Robotic fingers need a soft, high-friction face on their middle link, for holding tools in a closed fist.

- Seat: a flat 16.1 mm long; its width falls from 18.1 at the root to 17.2 at the far end. Beyond that the cover's edges are rounded.
- The centre of the seat, 12.8 mm wide, is a separate plate with a 2.8 mm screw hole in it. The pad should hide the hole and the seams at both sides.
- Load: up to 37.5 N square to the face, with drag in any direction.
- Edges must not catch or peel when a tool slides across.
- Lightly oily parts, room temperature.
- 160 a year.

Peeling starts at a sharp edge, so the pad's upper edge is rounded by 0.7 mm. A cut sheet can't have that; the pad is moulded, in NBR because of the oil.

It is 1 mm thick and 14.9 mm long, and tapers from 18 to 16.4 mm wide. So it stays on the flat everywhere and never bends over the cover's rounded edges. It still reaches well past the 12.8 mm plate on both sides, and hides the seams and the screw hole. The corners have a 1 mm radius, again so that nothing lifts them.

Over some 250 mm² the 37.5 N grip is only 0.15 MPa, so a thin solid pad is enough, and it takes drag with little shear. As designed, it is bonded to the plate alone. Each side then lies loose over 2.6 mm at the root and 1.8 mm at the far end, and a sliding tool could peel it up, which the brief rules out. So the bond must change: it has to cover the whole underside, on the plate and on the cover's flat on both sides of it. The pad's shape stays.

The part in build123d (millimetres):

```python
"""Middle pad."""

import math
from build123d import *

MIDDLE = 32
THUMB_MIDDLE = 44
GAP = 0.2
PAD_T = 1
PAD_R = 1
PAD_ROUND = 0.7
MIDDLE_PAD = {MIDDLE: (7.2, 22.1, 9, 8.2), THUMB_MIDDLE: (7.2, 33.2, 9, 8.2)}
CUT = Mode.SUBTRACT


def joined(arcs):
    """A face from corners (start, middle, end), with straight lines between them."""
    edges = []
    for (a, m, b), (following, _, _) in zip(arcs, arcs[1:] + arcs[:1]):
        if (b - a).length > 1e-6:
            edges.append(Edge.make_three_point_arc(a, m, b))
        if (following - b).length > 1e-6:
            edges.append(Edge.make_line(b, following))
    return Face(Wire(edges))


def outline(corners):
    """A polygon; a third number rounds that corner."""
    arcs = []
    for k, c in enumerate(corners):
        p = Vector(*c[:2])
        if len(c) < 3 or not c[2]:
            arcs.append((p, p, p))
            continue
        u, v = ((Vector(*corners[i % len(corners)][:2]) - p).normalized() for i in (k - 1, k + 1))
        half = math.acos(u.dot(v)) / 2
        arcs.append((p + u * (c[2] / math.tan(half)), p + (u + v).normalized() * (c[2] / math.sin(half) - c[2]), p + v * (c[2] / math.tan(half))))
    return joined(arcs)


def both_sides(corners):
    """The corners of a symmetric outline, from those of its right half."""
    return [*corners, *[(-c[0], *c[1:]) for c in reversed(corners)]]


def extrude_x(sketch, x0, x1, mode=Mode.ADD):
    """Extrudes a side view (y, z)."""
    extrude(Plane.YZ.offset(x0) * sketch, x1 - x0, dir=(1, 0, 0), mode=mode)


def extrude_z(sketch, z0, z1, mode=Mode.ADD):
    """Extrudes a plan (x, y)."""
    extrude(Plane.XY.offset(z0) * sketch, z1 - z0, dir=(0, 0, 1), mode=mode)


FAR = 200


def flat_pad(root, end, half_root, half_end, bevel=0):
    """Moulded, for its rounded edges; it lies on z = 0, with its length along y."""
    with BuildPart() as pad:
        extrude_z(outline(both_sides([(half_root, root, PAD_R), (half_end, end, PAD_R)])), 0, PAD_T)
        fillet(pad.faces().sort_by(Axis.Z)[-1].edges(), PAD_ROUND)
        if bevel:
            extrude_x(outline([(root - GAP, GAP), (root + bevel, PAD_T), (root - GAP, PAD_T)]), -FAR, FAR, CUT)
    return pad.part


result = flat_pad(*MIDDLE_PAD[MIDDLE])
```
